- Holds the current sensors of one breaker pole round its live copper bar, and keeps them insulated from it. They are potted in epoxy.
- Datum: the bar's middle, and the housing wall behind the case; mm.
- Bar: 50 wide, 16 thick, passing straight through.
- Measuring coil, next to the wall: 71.8×45 outside, 55.4×28.6 inside, 8.5 deep, its centre 3 above the bar's.
- Transformer, in front of the coil: core 69 long, winding 14 across, its axis 18.6 below the bar's middle.
- A 1.5 lid with a four-way connector, 48 below the bar's middle, closes the front.
- Room: a chamber 77.4 wide at the lid and 77 at the wall, where its corners are rounded by 3; from 34 below to 30 above the bar's middle, 26 deep with the lid. A gap in the chamber's floor, 18.4 wide at the lid and 18 at the wall, leads down to a wiring duct.
- 690 V, impulses of 12 kV; the bar may reach 110 °C.
- Three a breaker, 9,000 a year.

The case is a ring-shaped tray with a tube through it for the bar. It opens to the front, so coil, transformer and resin all go in from one side before the lid shuts it.

- **Insulation:** the tube's wall must hold even where the resin has a void. 12 kV over 1.5 mm is 8 kV/mm, which glass-filled nylon withstands. The V0 grade suits a place beside live copper, and it stays stiff at 110 °C, where PC-ABS would soften.
- **Outside:** 76 × 56 mm leaves 0.7 mm on each side of the chamber, which tapers as the case does. The 1.5 mm walls leave 73 mm inside, so resin can flow round the 71.8 mm coil.
- **Seat:** four ribs, 1.8 mm wide, end 0.05 mm from the bar's broad faces. They stop the case from rattling, and little heat passes through them.
- **Neck:** 18 mm wide at the lid and 17.6 mm at the wall, it reaches 54 mm below the bar's middle, through the floor's gap with 0.2 mm on each side, and takes the leads to the connector.

Injection moulding gives these thin walls directly; half a degree of draft lets the tray off its core.

CAD program (FreeCAD, mm):

```python
"""Sensor case: y = 0 on the housing wall, open toward -y; z = 0 lies 3 above the bar's middle."""

import math

import FreeCAD as App
import Part
from FreeCAD import Vector

SIDES = (1, -1)
DRAFT = 0.5
BAR_T = 16
LOWER_Z = 130
ANGLE_X = (-15, 15)
SENSOR_AT = (256, 133)
SENSOR_DEPTH = 24.5
SENSOR_WALL = 1.5
SENSOR_NECK = (18, -57)
CHAMBER_W = 78
CHAMBER_R = 3


def rect(u0, u1, v0, v1, r=0, z=0):
    """Wire of a rectangle in x, y at height z, its corners rounded by r."""
    if not r:
        return Part.makePolygon([Vector(u0, v0, z), Vector(u1, v0, z), Vector(u1, v1, z), Vector(u0, v1, z), Vector(u0, v0, z)])
    centres = [(u1 - r, v1 - r), (u0 + r, v1 - r), (u0 + r, v0 + r), (u1 - r, v0 + r)]
    arcs = [Part.makeCircle(r, Vector(u, v, z), Vector(0, 0, 1), 90 * i, 90 * i + 90) for i, (u, v) in enumerate(centres)]
    edges = []
    for i, arc in enumerate(arcs):
        edges += [arc, Part.makeLine(arc.Vertexes[-1].Point, arcs[(i + 1) % 4].Vertexes[0].Point)]
    return Part.Wire(edges)


def prism(start, end, u0, u1, v0, v1, r=0):
    """A rectangle in x, z extruded along y; it shrinks by the draft toward the end."""
    d = abs(end - start) * math.tan(math.radians(DRAFT))
    wide = rect(u0, u1, v0, v1, r, -start)
    narrow = rect(u0 + d, u1 - d, v0 + d, v1 - d, r - d if r else 0, -end)
    return Part.makeLoft([wide, narrow], True, True).rotated(Vector(0, 0, 0), Vector(1, 0, 0), 90)


def pocket(start, end, radius, *sizes):
    """A prism whose floor is blended into its walls."""
    room = prism(start, end, *sizes)
    return room.makeFillet(radius, [e for e in room.Edges if abs(e.CenterOfMass.y - end) < 0.01])


def sensor_ring(outside, inside):
    """Outline and window of the current sensor, drawn in from the case's by those amounts."""
    return (outside - 38, 38 - outside, outside - 31, 25 - outside, 8 - outside), (-25.6 - inside, 25.6 + inside, -12.2 - inside, 12.2 + inside, 1 + inside)


def sensor_neck(inset):
    width, end = SENSOR_NECK
    return inset - width / 2, width / 2 - inset, end + inset, -20, 2.5 - inset


def make_sensor_case():
    case = prism(-SENSOR_DEPTH, 0, *sensor_ring(0, 0)[0])
    case = case.fuse(prism(-SENSOR_DEPTH, 0, *sensor_neck(0))).removeSplitter()

    # clears the chamber's corners
    half = CHAMBER_W / 2 - 0.8
    low = SENSOR_NECK[1] - 1
    chamber = Part.Face(rect(-half, half, -4 * SENSOR_DEPTH, 0, CHAMBER_R, low))
    case = case.common(chamber.extrude(Vector(0, 0, -2 * low)))

    for sizes in (sensor_ring(SENSOR_WALL, 0)[0], sensor_neck(SENSOR_WALL)):
        case = case.cut(pocket(-SENSOR_DEPTH, -SENSOR_WALL, 0.4, *sizes))
    case = case.removeSplitter()

    window = sensor_ring(0, 1.7)[1]
    case = case.fuse(prism(-SENSOR_WALL, -SENSOR_DEPTH, *window)).removeSplitter()
    foot = [
        e for e in case.Edges
        if abs(e.CenterOfMass.y + SENSOR_WALL) < 0.01
        and abs(e.CenterOfMass.x) < window[1] + 0.1
        and abs(e.CenterOfMass.z) < window[3] + 0.1
    ]
    case = case.makeFillet(0.4, foot)
    case = case.cut(prism(0, -SENSOR_DEPTH, *sensor_ring(0, 0.2)[1]))

    # ribs seat it on the bar
    ribs = []
    for x in ANGLE_X:
        for s in SIDES:
            z0, z1 = sorted((LOWER_Z - SENSOR_AT[1] + s * (BAR_T / 2 + 0.05), s * 13))
            ribs.append(prism(-SENSOR_DEPTH, -10, x - 0.9, x + 0.9, z0, z1))
    return case.multiFuse(ribs).removeSplitter()


result = make_sensor_case()
Part.show(result)
```
